This conductor has two jobs in a breaker pole: it leads the arc from the opening contact into the chute, and it carries the overload strip with its adjustment.

Datum: the rail's face and the case's lower end; sizes are forward / up. The open contact's horn ends at 19.8 / 58.3. The chute's rearmost plate stands 4.8 forward, from 22 to 39 up. An insulating roof lies at 59.7 to 60.7, from 5.5 forward.

Above the roof, a bimetal strip 8 mm wide is welded on from 4.8 forward, its upper face at 62.3; it points forward. A latch feeler waits above it at 32.5. An M2.5 × 8 set screw, reached from above at 13.1 forward, has to tilt the strip both ways. A braid brings the 10 A in. The case can grip the conductor by its edges and near 70 up; side walls are 15.2 apart. We need 800,000 a year.

Both jobs can be done by one strip, 7 mm wide and 1 mm thick. Steel draws the arc along magnetically, and copper plating helps with current and welding. It is blanked in a die and bent on a multi-slide.

The running face stands upright behind the chute, 1.2 mm from the first plate. It then slants up and forward to a rounded nose, about 1.4 mm from the open contact's horn, so the arc has a short jump. The strip returns under the roof and rises behind it.

Above, it folds into a bow. The upper leg is gripped by the case and holds the screw; the lower leg ends in the foot for the bimetal. The screw presses the lower leg down behind the bow's front bend, which lifts the strip's far end. The bow has to spring against the screw, so that backing off lowers it again. The fitted screw ends at 64.5 up; a leg that only touched it there would have no preload, and the screw could only lift the strip. So the bow is bent further closed: the free leg's top stands at 64.6 at the screw, 0.1 mm higher, and the leg slopes down to the front by about 1.1°. The fitted screw presses it level, with the foot at the strip's height; backing off lowers the strip by up to about 0.3 mm at the feeler. A drawn collar, 0.9 mm deep, lengthens the thread to 1.9 mm.

CAD program (build123d, mm):

```python
"""Arc runner. Its nose stands 1.4 from the open arm's horn. Its bow carries the bimetal and springs against the setting screw, which tips the bimetal toward the latch. Drawn free, as it is before the screw presses on it."""

from build123d import *

CONTACT_W = 7
RUNNER_T, RUNNER_R, RUNNER_U, BOW_U, BOW_Z, FOOT_Z = 1, 1.5, 3.1, 19.5, (64, 70.5), 62.8
RUNNER = [(RUNNER_U, 20.5), (RUNNER_U, 43.7), (21.6, 59), (RUNNER_U, 59),  # running face, nose
          (RUNNER_U, BOW_Z[1]), (BOW_U, BOW_Z[1]), (BOW_U, BOW_Z[0]), (11.4, BOW_Z[0]), (9.3, FOOT_Z), (4.6, FOOT_Z)]  # bow, and the foot for the bimetal
SETTER_U = 13.1
PRELOAD, HINGE_U = 0.1, 18.2  # PRELOAD: how much higher the free lower leg stands at the screw, which turns it about HINGE_U until it is level
RUNNER[-4:] = [(u, z + PRELOAD * (HINGE_U - u) / (HINGE_U - SETTER_U)) for u, z in RUNNER[-4:]]  # lower leg and foot, from fitted to free
SETTER_D = 2.5
SETTER_COLLAR = 0.9
DOWN = (Align.CENTER, Align.CENTER, Align.MAX)


def side(x=0, origin=(0, 0)):
    """The plane of the side outlines at x, for a piece whose origin is that point of the outline."""
    return Plane((x, origin[0], -origin[1]), x_dir=(0, -1, 0), z_dir=(-1, 0, 0))


def strip(path, thickness, width, radius, plane=None):
    """Bent strip along a centre line, with its origin where the line starts."""
    with BuildPart() as part:
        with BuildSketch(plane or side(0, path[0])):
            with BuildLine():
                FilletPolyline(*path, radius=radius + thickness / 2)
            trace(line_width=thickness)
        extrude(amount=width / 2, both=True)
    return part.part


with BuildPart() as part:
    add(strip(RUNNER, RUNNER_T, CONTACT_W, RUNNER_R))
    with Locations((0, RUNNER_U - SETTER_U, BOW_Z[1] - RUNNER[0][1])):
        Cylinder((SETTER_D + RUNNER_T) / 2, RUNNER_T / 2 + SETTER_COLLAR, align=DOWN)
        Cylinder(SETTER_D / 2, RUNNER_T + 2 * SETTER_COLLAR, mode=Mode.SUBTRACT)

result = part.part
```
